This door closes the battery bay of a cargo drone and lets cooling air in; 200 are needed a year. Heights count from the body's underside, widths from its centre line. The opening runs from 2 to 70 mm in height and is 228 mm wide at the door's inner face. A hinge leaf is screwed on with two M3 screws at ±5 mm, 7.5 mm up. A lock's 8 mm shank turns in the door at 47 mm on the centre line, and the lock's back plate has two 3 mm pegs at ±13 mm, 50 mm up. That back plate covers heights from 33 to 59 mm. Two stops behind the door each take two 2.9 mm screws, at ±104 mm, 17 and 34.5 mm up. Loads are a hand's push and the lock's 25 N spring. Battery leads lie close behind.

The door carries almost no load, but sits beside battery leads, so I make it from 2 mm phenolic laminate, which insulates and weighs little. All its features lie in one plane, so it is drilled and routed from sheet.

It measures 218 × 67 mm. That leaves 0.5 mm at top and bottom, and 5 mm at each side, where the stops rather than the door's edge meet the body.

Air enters through eight slots of 40 × 4 mm. They form two rows, centred 14 and 61.5 mm up, which pass below and above the lock's back plate. At 4 mm they are too narrow for a finger.

The shank's hole is 8.2 mm, for a free turn. Hinge, stops and pegs all use 3.4 mm holes, so one drill makes them.

The part in CadQuery (millimetres):

```python
"""Hatch. Lies flat, outer face up; its y counts from the body's underside."""

import cadquery as cq

CLEAR = {3: 3.4, 4: 4.5}
BODY_UNDER, BODY_TOP = 415, 487
PLATE = 2
PANEL = 2
BAY_FLOOR, BAY_ROOF = BODY_UNDER + PLATE, BODY_TOP - PLATE
BAY = BAY_ROOF - BAY_FLOOR
HATCH_WIDTH, HATCH_GAP = 218, 0.5
HATCH_SLOTS_X, HATCH_SLOTS_Z, HATCH_SLOT = (-69, -23, 23, 69), (429, 476.5), (40, 4)
HATCH_STOP_X = 104
HATCH_STOP_Z = (432, 449.5)
HINGE_LEAF = 3
HINGE_HOLE_X = 5
HINGE_HOLE_UP = 9
HINGE_Z = BODY_UNDER - HINGE_LEAF / 2  # the open hinge stays under the sill
KNOB_Z = 462
KNOB_HOLE = 8.2
PEG_SPOTS = [(-13, 3), (13, 3)]


def both_sides(*points):
    return [(side * x, y) for x, y in points for side in (-1, 1)]


HATCH_SCREW_SPOTS = both_sides(*[(HATCH_STOP_X, z) for z in HATCH_STOP_Z])
HINGE_LEAF_SPOTS = both_sides((HINGE_HOLE_X, HINGE_Z + HINGE_HOLE_UP))

hatch = (
    cq.Workplane("XY")
    .center(0, PLATE + BAY / 2)
    .rect(HATCH_WIDTH, BAY - 2 * HATCH_GAP)
    .extrude(PANEL)
    .edges("|Z")
    .fillet(2)
    .faces(">Z")
    .workplane(origin=(0, 0, 0))
    .pushPoints([(x, z - BODY_UNDER) for x in HATCH_SLOTS_X for z in HATCH_SLOTS_Z])
    .slot2D(*HATCH_SLOT)
    .cutThruAll()
    .pushPoints([(x, z - BODY_UNDER) for x, z in HATCH_SCREW_SPOTS + HINGE_LEAF_SPOTS])
    .hole(CLEAR[3])
    .center(0, KNOB_Z - BODY_UNDER)
    .hole(KNOB_HOLE)
    .pushPoints(PEG_SPOTS)
    .hole(CLEAR[3])
)

result = hatch
```
